The last gear of a small servo also carries the user's horn: 25-tooth spline, 5.9 mm, end at height 29.5 mm above the servo's bottom, M3 screw. A 9-tooth pinion, module 0.3, 20 degrees, shifted by +0.55, drives it 10:3 slower at 6.0 mm distance, between 18.1 and 21.8, with 0.48 N m at most, while the link pulls 44 N across the spline. It runs in a 6.0 mm bush from 22.6 to 23.7, under a 6 x 0.8 O-ring that must slide over the spline, and in a 1.62 mm bush from 12.3 to 15.45; a loose gear with a 1.62 bore turns on it up to 18.2, and a potentiometer's 1.6 mm bore with flats 1.05 apart grips it below 12.0. Fixed ribs, from 4.1 mm radius above 21.9 and from 4.9 mm between 18.3 and 21.9, must stop it 97 degrees each way, their faces 1.25 mm off the radial line. Yearly need: 30,000.

Horn, stop and potentiometer must all turn as one with the teeth, so I make spline, lug and spindle one piece with the wheel. It is metal injection moulded in stainless steel 420. The end is tapped, teeth and spindle are hardened, and journal and spindle are ground.

The wheel has 30 unshifted teeth, 3.4 mm wide. Above it a 6.8 mm shoulder runs under the bush and keeps the wheel off the roof. The journal is 5.98 mm, just more than the 5.9 spline, so bush and O-ring pass over the teeth and still fit closely.

Below, the spindle is 1.6 mm thick for both 1.62 bores. Its root bends most, so it has a 0.25 mm fillet. Two flats, 1.1 apart, are pressed 0.05 tight into the potentiometer and end where the lower bush begins.

A lug 2.5 mm wide stands 0.7 above the wheel and meets the ribs squarely. The M3 thread is 4.5 mm deep.

The part in build123d (millimetres):

```python
"""Output gear, spline up. Heights named Z_ are from the servo's bottom; the part is drawn from its wheel's lower face, which lies at 18.3."""

from collections import namedtuple
from functools import cache
from math import acos, cos, pi, radians, sin, tan
from build123d import *

EDGE_R = 0.2
Z_DECK = 14.4
LEAD_IN = 0.1
Stage = namedtuple("Stage", "module pinion wheel face pinion_shift wheel_shift topping")
MOTOR_MESH = Stage(0.2, 9, 46, 0.7, 0.5, -0.5, 0.15)
BOTTOM_MESH = Stage(0.2, 10, 50, 0.9, 0.5, -0.5, 0.15)
CENTRE_MESH = Stage(0.25, 11, 37, 1.5, 0.5, -0.5, 0.1)
OUTPUT_MESH = Stage(0.3, 9, 30, 3.4, 0.55, 0, 0.2)
PRESSURE_ANGLE, ROOT_ROUND, BACKLASH = 20, 0.2, 0.015
GEAR_GAP = 0.2
RUNNING_PLAY = 0.02
Z_BOTTOM_GEAR = Z_DECK + GEAR_GAP
Z_CENTRE_GEAR = Z_BOTTOM_GEAR + MOTOR_MESH.face + GEAR_GAP
Z_TOP_GEAR = Z_CENTRE_GEAR + BOTTOM_MESH.face + GEAR_GAP
Z_OUTPUT_GEAR = Z_TOP_GEAR + CENTRE_MESH.face + GEAR_GAP
Z_END = 29.5
SPLINE_D, SPLINE_TEETH, SPLINE_LONG, SPLINE_BREAK = 5.9, 25, 2.8, 0.25
SPLINE_ROOT, SPLINE_LAND = 5.3, 0.12
HORN_THREAD, HORN_PITCH, HORN_SINK = 3.0, 0.5, 3.4
HORN_DEEP, HORN_DRILLED, DRILL_POINT = 4.5, 6.0, 118
SHOULDER_D, SHOULDER_HIGH = 6.8, 0.8
LUG_R, LUG_WIDE, LUG_HIGH = 5.05, 2.5, 0.7
BUSH_BORE = 6.0
JOURNAL_D = BUSH_BORE - RUNNING_PLAY
SPINDLE_D, SPINDLE_LONG, SPINDLE_FILLET, KEY_FLATS, KEY_LONG = 1.6, 8.2, 0.25, 1.1, 2.2
ON_BASE = (Align.CENTER, Align.CENTER, Align.MIN)


def level(z):
    return Plane.XY.offset(z)


def polar(r, angle):
    return r * cos(angle), r * sin(angle)


def drill_point(diameter):
    return diameter / 2 / tan(radians(DRILL_POINT / 2))


def root_d(module, teeth, shift):
    return module * (teeth - 2.5 + 2 * shift)


def wheel_d(mesh):
    return mesh.module * (mesh.wheel + 2 + 2 * mesh.wheel_shift)


def half_tooth(r, module, teeth, shift):
    """Half the angle that an involute tooth spans at radius r."""
    pressure = radians(PRESSURE_ANGLE)
    base = module * teeth / 2 * cos(pressure)
    local = acos(min(base / r, 1))
    thick = module * (pi / 2 + 2 * shift * tan(pressure)) - BACKLASH
    return thick / (module * teeth) + (tan(pressure) - pressure) - (tan(local) - local)


def toothed(module, teeth, shift, outside):
    """Involute teeth with round-bottomed gaps, the first tooth on +X."""
    root, tip, pitch = root_d(module, teeth, shift) / 2, outside / 2, 2 * pi / teeth
    low = root + ROOT_ROUND * module
    start = max(low, module * teeth / 2 * cos(radians(PRESSURE_ANGLE)))
    radii = [start + (tip - start) * f for f in (0, 0.15, 0.4, 0.7, 1)]
    flank = [(r, half_tooth(r, module, teeth, shift)) for r in radii]
    foot, crest = flank[0][1], flank[-1][1]
    edges = []
    for at in (k * pitch for k in range(teeth)):
        for side in (-1, 1):
            edges.append(Edge.make_spline([Vector(polar(r, at + side * half)) for r, half in flank]))
            if start > low:
                edges.append(Edge.make_line(polar(low, at + side * foot), polar(start, at + side * foot)))
        edges.append(Edge.make_three_point_arc(polar(tip, at - crest), polar(tip, at), polar(tip, at + crest)))
        edges.append(Edge.make_three_point_arc(polar(low, at + foot), polar(root, at + pitch / 2), polar(low, at + pitch - foot)))
    face = Face(Wire(edges))
    return face if face.normal_at().Z > 0 else -face


def wheel_teeth(mesh):
    return toothed(mesh.module, mesh.wheel, mesh.wheel_shift, wheel_d(mesh))


def spline_corners():
    """Straight-sided serrations with a land at each crest and root."""
    pitch, tip, root = 2 * pi / SPLINE_TEETH, SPLINE_D / 2, SPLINE_ROOT / 2
    crest, foot = SPLINE_LAND / 2 / tip, pitch / 2 - SPLINE_LAND / 2 / root
    return [polar(r, k * pitch + half) for k in range(SPLINE_TEETH) for r, half in ((root, -foot), (tip, -crest), (tip, crest), (root, foot))]


def spindle(diameter):
    """The output's spindle under its wheel, with a fillet at its root and two flats for the potentiometer."""
    with BuildPart() as shaft:
        with BuildSketch(Plane.XZ):
            r, root = diameter / 2, SPINDLE_FILLET
            Polygon((0, 0), (0, -SPINDLE_LONG), (r, -SPINDLE_LONG), (r, -root), (r + root, -root), (r + root, 0), align=None)
            with Locations((r + root, -root)):
                Circle(root, mode=Mode.SUBTRACT)
        revolve(axis=Axis.Z)
        with BuildSketch(Plane.YZ), Locations((0, -SPINDLE_LONG)):
            flat, lead = KEY_FLATS / 2, 2 * LEAD_IN
            Polygon((flat - lead, 0), (diameter, 0), (diameter, KEY_LONG), (flat, KEY_LONG), (flat, 2 * lead), align=None)
            mirror(about=Plane.YZ)
        extrude(amount=diameter, both=True, mode=Mode.SUBTRACT)
    return shaft.part


def output_wheel():
    """The output's wheel with its stop lug on -X."""
    with BuildPart() as wheel:
        with BuildSketch():
            add(wheel_teeth(OUTPUT_MESH))
        extrude(amount=OUTPUT_MESH.face)
        with BuildSketch():
            Circle(LUG_R)
            Rectangle(2 * LUG_R, LUG_WIDE, align=(Align.MAX, Align.CENTER), mode=Mode.INTERSECT)
        extrude(amount=OUTPUT_MESH.face + LUG_HIGH)
    return wheel.part


@cache
def make_output_gear():
    face, end = OUTPUT_MESH.face, Z_END - Z_OUTPUT_GEAR
    with BuildPart() as gear:
        add([output_wheel(), spindle(SPINDLE_D)])
        # Shoulder, journal and spline
        with Locations((0, 0, face)):
            Cylinder(SHOULDER_D / 2, SHOULDER_HIGH, align=ON_BASE)
            Cylinder(JOURNAL_D / 2, end - face - SPLINE_LONG, align=ON_BASE)
        chamfer(gear.edges().group_by(Axis.Z)[-1], EDGE_R)
        with BuildSketch(level(end - SPLINE_LONG - EDGE_R)):
            Polygon(*spline_corners(), align=None)
        extrude(amount=SPLINE_LONG + EDGE_R)
        # Broken end, and the tapped hole for the horn screw
        with BuildSketch(Plane.XZ):
            tip, thread, core = SPLINE_D / 2, HORN_THREAD / 2, (HORN_THREAD - HORN_PITCH) / 2
            Polygon((tip - SPLINE_BREAK, end), (tip + SPLINE_BREAK, end - 2 * SPLINE_BREAK), (tip + SPLINE_BREAK, end), align=None)
            Polygon((0, end), (0, end - HORN_DRILLED - drill_point(2 * core)), (core, end - HORN_DRILLED), (core, end - HORN_DEEP),
                    (thread, end - HORN_DEEP), (thread, end - HORN_SINK / 2 + thread), (HORN_SINK / 2, end), align=None)
        revolve(axis=Axis.Z, mode=Mode.SUBTRACT)
    return gear.part


result = make_output_gear()
```
